- Job: a folded sheet hangs a drone's batteries and hose from M8 bolts through its flange. This piece lies under the bolt's head or nut and keeps the flange from bending open.
- Sheet: 5052-H32, 2.5 mm thick, inside bend radius 2.5 mm.
- From the web's outer face: the bolt is at 18 mm, and the flange ends at 30 mm.
- Along the bend, the flange ends at least 20 mm beyond the nearest bolt.
- Pull: up to 1.5 kN a bolt, in the web's plane.
- 320 a year, inside a dry housing.

Alone, the flange would fail. The pull acts in the web, 10.25 mm from the edge of the bolt's 13 mm head: 1,500 × 10.25 = 15.4 N m. Over 40 mm of 2.5 mm sheet that is about 370 MPa, nearly twice what 5052-H32 stands.

So a stiff plate has to bring the bolt's grip close to the web. It is 25 mm wide and reaches to 5.5 mm from the web's outer face, just clear of the bend, which ends at 5 mm. The free lever drops to 4.25 mm and the sheet's stress to about 150 MPa.

The plate itself then bends over 12.5 mm. Beside its 9 mm hole, 31 mm of width and 6 mm of thickness give 186 mm³, so 1,500 × 12.5 / 186 = 100 MPa, which suits 6061-T6.

Its length of 40 mm is the most that fits where the flange ends 20 mm beyond the bolt. It is a flat piece with one hole, so it is simply laser-cut.

CAD program (OpenSCAD, mm):

```openscad
// Pylon block. Lies on the folded sheet's flange, beside the bend, and brings a bolt's pull close to the web, so that the flange doesn't lift.
// The origin is on the bolt's axis, where the block meets the flange, 18 mm from the web's outer face; x runs square to the web.

$fn = 96;

CLEAR_M8 = 9;
PYLON_BLOCK = [25, 40, 6];
CORNER_R = 3;

module rounded_rectangle(size, r) {
    offset(r = r)
        square([size[0] - 2 * r, size[1] - 2 * r], center = true);
}

// Round holes in the profile.
module punch(d, places) {
    difference() {
        children();
        for (p = places)
            translate(p)
                circle(d = d);
    }
}

linear_extrude(height = PYLON_BLOCK[2])
    punch(CLEAR_M8, [[0, 0]])
        rounded_rectangle(PYLON_BLOCK, CORNER_R);
```
